- The tread on which a rubber track belt runs round an end wheel; each wheel has one to either side of the belt's drive lugs.
- Datum: the wheel's axis and the track's middle plane.
- The belt's inner face runs at 150 mm radius.
- The drive lugs reach 12 mm from the middle plane. Steel plates on the belt's inside begin at 40 mm. The tread must touch neither.
- A 2.5 mm wheel disc carries it from inside, centred 31 mm from the middle plane; its diameter will be cut to suit.
- Worst load: 3 kN on one rim, when half the loaded vehicle drops onto this wheel.
- Mud and grit between belt and tread.
- 16,000 a year.

Between lugs and plates there are 28 mm. I use a 20 mm wide tread from 14 to 34 mm, which leaves 2 mm to the lugs, so that they guide the wheel, and 6 mm to the plates, which must never ride up on it.

The disc stands near the outer edge, so the tread overhangs it by about 16 mm toward the lugs. With 3 kN over 20 mm of width, that lip sees 150 N/mm x 15.75² / 2 = 18.6 N m. Spread over some 40 mm of the circumference, a 4 mm wall takes it at about 174 MPa, under the 235 MPa of plain S235. At 3 mm it would be about 310 MPa, and the lip would bend.

Flat bar of 20 x 4 mm, rolled to a hoop of 300 mm outside diameter, gives this shape with almost no waste. Cutting rings from plate would throw most of the plate away.

The part in build123d (millimetres):

```python
"""End wheel rim, about the wheel's axis; z = 0 is the rim's own middle, 24 mm from the track's middle plane."""

from build123d import *

END_R = 150
RIM_W = 20
RIM_T = 4
UP = (Align.CENTER, Align.CENTER, Align.MIN)
CUT = Mode.SUBTRACT


def rod(d, low, high, at=((0, 0),), mode=Mode.ADD):
    """Round bosses or holes along z."""
    with Locations(*[(x, y, low) for x, y in at]):
        Cylinder(d / 2, high - low, align=UP, mode=mode)


outside = 2 * END_R
bore = 2 * (END_R - RIM_T)
low = -RIM_W / 2
high = RIM_W / 2

with BuildPart() as part:
    rod(outside, low, high)
    rod(bore, low, high, mode=CUT)

result = part.part
```
